The drone's spray tank hangs under the hub and shares that space with the battery packs. It must hold at least 12 litres and drain fully while standing level.

Datum: hub centre, on the plate's underside; x sideways, y to the rear.
- Mounts: four at x ±95, y ±180 mm. Their welded bosses start 18 mm down.
- Battery tray: 292 mm wide in y, 99 mm deep, and ending at x = 112. The packs slide out toward −x, so that side stays open. There the tray's floor runs on as a ramp: from x = −150 it falls by 20°, and ends 9 mm lower at x = −175.
- Legs: sockets up to 34 mm across at x ±170, y ±210, leaning outward.
- Filler: a welded neck with a 60 mm flange. The hub ends at y = 237 there, and the filler must stand clear of it.
- Underneath: three G1/2 bosses in line, at x −39, 0 and 39, on a flat 216 mm down.

Full, it weighs some 16 kg. It holds pesticides and fertiliser. Forty a year.

Crop chemicals and welded fittings both point to HDPE. At forty a year, rotational moulding makes the hollow shape in one piece, from a simple tool in two halves. It asks for an even wall, here 3, and for generous radii.

The body is 320 × 450, with corners of 45 that pass the legs. A well in the top, 306 wide at its floor and open toward −x, leaves 7 beside the tray and 6 under it, or about 5 where the ramp passes the well's rounded edge. It costs about 7.6 litres, and some 14 remain.

Below a belt 150 down, all four sides slope in to a flat sump of 150 × 140. The shallowest falls by more than 20°, so the liquid runs down to the ports and only a film stays on the flat. The three bosses have their level seat there.

The filler stands on a nose that reaches out to y = 325, behind the hub. Its underside slopes by 30°, so nothing stays in it. Shallow flutes stiffen the end walls, and the outer sides taper slightly to leave the mould. The well's walls are 87 high, and if they stood upright, the HDPE would shrink tight onto the mould's core. So they lean back by 2°: the well widens from 306 at its floor to 312 at the top, and its end moves from x = 120 to 123 there. That takes about 0.1 of the 7.6 litres.

The part in build123d (millimetres):

```python
"""Tank. z counts up from the ground: the plate's underside, the brief's datum, is at z = 724."""

import math
from build123d import *

LOWER_Z = 724
TRAY_W = 292
TRAY_DROP = 99
TRAY_Z = LOWER_Z - TRAY_DROP
TANK_W, TANK_L, TANK_TOP, TANK_BELT, TANK_ROUND, TANK_WALL, TANK_TAPER = 320, 450, 706, 574, 45, 3, 3
TANK_EDGE, BELT_EDGE, FLUTES, FLUTE_R, FLUTE_DEPTH = 12, 20, (-75, 75), 45, 5
SUMP, SUMP_Z, SUMP_ROUND = (150, 140), 508, 25
WELL_X, WELL_W, WELL_Z, WELL_ROUND, WELL_EDGE = 120, TRAY_W + 14, TRAY_Z - 6, 14, 7  # room for the packs; X and W at the well's floor
WELL_DRAFT = 2  # the well's walls lean back, to leave the mould's core
WELL_LEAN = (TANK_TOP - WELL_Z) * math.tan(math.radians(WELL_DRAFT))  # at the tank's top
NOSE_W, NOSE_END, NOSE_Z, NOSE_SLOPE, NOSE_DRAFT, NOSE_ROUND, NOSE_BLEND = 86, 325, 615, 30, 1.5, 32, 10  # a nose carries the filler out behind the hub
FILLER_AT = (0, 280)
FILLER_BORE = 40
LEVEL_X, DRAIN_X = 0, -39  # strainer, level switch and drain cock each screw into a boss under the sump
PORT_D = 21
PUMP_X = 16
PUMP_HEAD = (46, 60, 62)
OUTLET_X = PUMP_X + PUMP_HEAD[0] / 2  # over the pump's inlet
DOWN = (Align.CENTER, Align.CENTER, Align.MAX)
CUT = Mode.SUBTRACT


def turned(point, angle):
    """A point of the plane, turned about the origin."""
    c, s = math.cos(math.radians(angle)), math.sin(math.radians(angle))
    return (point[0] * c - point[1] * s, point[0] * s + point[1] * c)


def facing(origin, normal):
    return Plane(origin=origin, z_dir=normal)


def bore(d, depth, lead=0):
    """A hole down from each current location, with a chamfer at its mouth."""
    Cylinder(d / 2, depth, align=DOWN, mode=CUT)
    if lead:
        Cone(d / 2, d / 2 + lead, lead, align=DOWN, mode=CUT)


def nose_form(inset):
    """The filler's nose, whose underside drains into the tank."""
    under = facing((0, TANK_L / 2, NOSE_Z), (0, *turned((0, 1), NOSE_SLOPE)))
    with BuildPart() as nose:
        with BuildSketch(Plane.XY.offset(TANK_TOP - inset)):
            with Locations((0, NOSE_END - inset)):
                RectangleRounded(NOSE_W - 2 * inset, TANK_L / 3, NOSE_ROUND - inset, align=(Align.CENTER, Align.MAX))
        extrude(amount=SUMP_Z - TANK_TOP, taper=NOSE_DRAFT)
        split(bisect_by=under.offset(inset))
        fillet(nose.faces().sort_by(Axis(under.origin, under.z_dir))[0].edges(), TANK_EDGE - inset)
    return nose.part


def on_nose_root(edge, inset):
    p = edge @ 0.5
    return abs(p.X) < NOSE_W / 2 and abs(p.Y + inset - TANK_L / 2) < TANK_TAPER and NOSE_Z - 5 < p.Z < TANK_TOP - inset - 1


def tank_form(inset):
    """The tank's outer face moved in by inset."""

    def level(z, width, length, radius, by=inset):
        with BuildSketch(Plane.XY.offset(z)) as outline:
            RectangleRounded(width - 2 * by, length - 2 * by, radius - by)
        return outline.sketch

    with BuildPart() as form:
        loft([level(SUMP_Z + inset, *SUMP, SUMP_ROUND, 0.25 * inset), level(TANK_BELT + 0.6 * inset, TANK_W - 2 * TANK_TAPER, TANK_L - 2 * TANK_TAPER, TANK_ROUND - TANK_TAPER),
              level(TANK_TOP - inset, TANK_W, TANK_L, TANK_ROUND)], ruled=True)
        fillet(form.edges().filter_by_position(Axis.Z, TANK_BELT - 1, TANK_BELT + TANK_WALL), BELT_EDGE - inset)
        add(nose_form(inset))
        fillet([e for e in form.edges() if on_nose_root(e, inset)], NOSE_BLEND + inset)
        fillet(form.faces().sort_by(Axis.Z)[-1].edges(), TANK_EDGE - inset)
        with BuildPart(mode=CUT) as well:
            with BuildSketch(Plane.XY.offset(WELL_Z - inset)):
                with Locations((WELL_X + inset, 0)):
                    Rectangle(TANK_W, WELL_W + 2 * inset, align=(Align.MAX, Align.CENTER))
            extrude(amount=TANK_W, taper=-WELL_DRAFT)
            fillet(well.edges(), WELL_ROUND + inset)
        rim = [e for e in form.edges() if on_well_rim(e, inset)]
        fillet(rim, WELL_EDGE - inset)
        with BuildSketch(Plane.XY.offset(SUMP_Z)):
            with Locations(*[(x, s * (TANK_L / 2 + FLUTE_R - FLUTE_DEPTH)) for x in FLUTES for s in (-1, 1)]):
                Circle(FLUTE_R + inset)
            Rectangle(TANK_W, TANK_L - 2 * inset, mode=Mode.INTERSECT)
        extrude(amount=TANK_TOP, mode=CUT)
    return form.part


def on_well_rim(edge, inset):
    """An edge where the well meets the tank's top or its open side."""
    p = edge @ 0.5
    reach = WELL_LEAN + inset + 0.1
    in_well = p.X < WELL_X + reach and abs(p.Y) < WELL_W / 2 + reach and p.Z > WELL_Z - inset - 0.1
    return in_well and (p.Z > TANK_TOP - TANK_EDGE - 1 and edge.length < TANK_EDGE * 2 or p.Z > TANK_TOP - inset - 0.1 or p.X < TANK_TAPER + inset + 0.5 - TANK_W / 2)


PORTS = [(x, 0, SUMP_Z) for x in (OUTLET_X, LEVEL_X, DRAIN_X)]

with BuildPart() as tank:
    add(tank_form(0))
    add(tank_form(TANK_WALL), mode=CUT)
    with Locations((*FILLER_AT, TANK_TOP)):
        bore(FILLER_BORE, 2 * TANK_WALL)
    with Locations(*[facing(port, (0, 0, -1)) for port in PORTS]):
        bore(PORT_D, 2 * TANK_WALL)

result = tank.part
```
